- Four of these, at 90°, carry five conical rings across the mouth of a cryopump and conduct their heat to a cold shield.
- Datums: the pump's axis, and the shield's mounting faces, which look toward the inlet. Heights count from those faces into the pump.
- Mounting face: 18 mm wide, with an 11 mm disc of 0.2 mm indium foil round the screw, and an M4 thread 138.3 mm out along the spoke and 13.5 mm to one side of its mid-plane.
- Rings: 0.8 mm copper, soldered on. Their lower lips lie at +16.8 mm. They rise outward at 45, 52, 59, 66 and 73°, and their outer faces meet the lip plane at radii of 15.0, 37.2, 59.4, 81.6 and 103.8 mm.
- Heat: up to 4.6 W per spoke when frosted, entering on average 63 mm from the screw. The centre may be at most 20 K warmer than the shield, which is near 80 K.
- Block as little of the mouth as possible. The shield's inside radius is 146.5 mm.
- High vacuum. 1,200 a year.

Heat and gas want opposite things: a thick spoke and an open mouth. A bar on edge gives both. It is 14 mm high but shows the gas only 3 mm; lying flat it would block nearly five times as much.

Its section is 42 mm². With pure copper at about 500 W/mK near 80 K, the centre runs 4.6 × 0.063 / (42e-6 × 500) = 14 K warmer than the foot. Round the bend to the screw is another 16 mm of the same section, which adds 4.6 × 0.016 / (42e-6 × 500) = 3.5 K, and the foil joint adds less than 1 K. That makes about 18 K, inside the 20 K.

I laser cut the outline from 3 mm sheet. Five teeth, 12 mm high, each slope at their ring's angle, so every ring finds its place and has a long solder seat.

At the outer end a foot 14 mm long is bent over with a 3 mm inside radius, to lie flat on the shield's mounting face. Its 5 mm hole gives the M4 screw some play. The bar starts 3 mm from the axis, so the four spokes don't touch.

The part in build123d (millimetres):

```python
"""Louver spoke.

x runs out from the pump's axis, y into the pump, z across the bar toward the screw.
y = 0 is the foot's inlet side, 3.2 mm short of the shield's mounting face (foot and foil).
"""

from math import asin, cos, degrees, radians, tan
from build123d import *

LOUVER_EYE = 14
LOUVER_PITCH = 22
LOUVER_BEND = 1.6
LOUVER_T = 0.8
LOUVER_ANGLES = (45, 52, 59, 66, 73)  # steeper outward: they let gas by, and hide the colder surfaces behind them from the inlet
BLADES = [(LOUVER_EYE + n * LOUVER_PITCH, angle) for n, angle in enumerate(LOUVER_ANGLES)]
LUG_W = 18
LUG_R = 139
SPOKE_T, SPOKE_H, SPOKE_BEND, SPOKE_END, SPOKE_FOOT, TOOTH_H = 3, 14, 3, 144, 14, 12
SPOKE_HEEL = SPOKE_T + SPOKE_BEND
LUG_SIDE = SPOKE_T / 2 + SPOKE_BEND + LUG_W / 2  # from the middle of a spoke
LUG_ANGLE = degrees(asin(LUG_SIDE / LUG_R))
SPOKE_HOLE, SPOKE_HOLE_X = 5, LUG_R * cos(radians(LUG_ANGLE))
RIGHT = Rot(0, 90, 0)


def disc(d, z0, z1, mode=Mode.ADD):
    with Locations((0, 0, (z0 + z1) / 2)):
        Cylinder(d / 2, abs(z1 - z0), mode=mode)


def bore(d, z0, z1, at=((0, 0),)):
    with Locations(*at):
        disc(d, z0, z1, Mode.SUBTRACT)


def cross_hole(d, z, start, end, angles=(0,)):
    bore(d, start, end, [Pos(0, 0, z) * Rot(0, 0, a) * RIGHT for a in angles])


def spoke_outline():
    """A bar on edge, with a sloping seat for each ring."""
    with BuildSketch(mode=Mode.PRIVATE) as side:
        with Locations((SPOKE_END, SPOKE_HEEL)):
            Rectangle(SPOKE_END - SPOKE_T, SPOKE_H, align=(Align.MAX, Align.MIN))
        for r, angle in BLADES:
            heel, run = (LOUVER_BEND + LOUVER_T) * tan(radians(angle / 2)), TOOTH_H / tan(radians(angle))
            with Locations((r + heel, SPOKE_HEEL + SPOKE_H)):
                Polygon((0, 0), (run + SPOKE_T, 0), (run + SPOKE_T, TOOTH_H), (run, TOOTH_H), align=None)
    return side.sketch


with BuildPart() as p:
    extrude(spoke_outline(), SPOKE_T)
    with BuildSketch(Plane.YZ.offset(SPOKE_END)):  # foot
        with Locations((SPOKE_HEEL, SPOKE_HEEL)):
            Circle(SPOKE_HEEL)
            Circle(SPOKE_BEND, mode=Mode.SUBTRACT)
        Rectangle(SPOKE_HEEL, SPOKE_HEEL, align=Align.MIN, mode=Mode.INTERSECT)
        with Locations((0, SPOKE_HEEL)):
            Rectangle(SPOKE_T, LUG_W, align=Align.MIN)
    extrude(amount=-SPOKE_FOOT)
    with Locations((SPOKE_HOLE_X, 0)):
        cross_hole(SPOKE_HOLE, LUG_SIDE + SPOKE_T / 2, 0, SPOKE_T, [90])

result = p.part
```
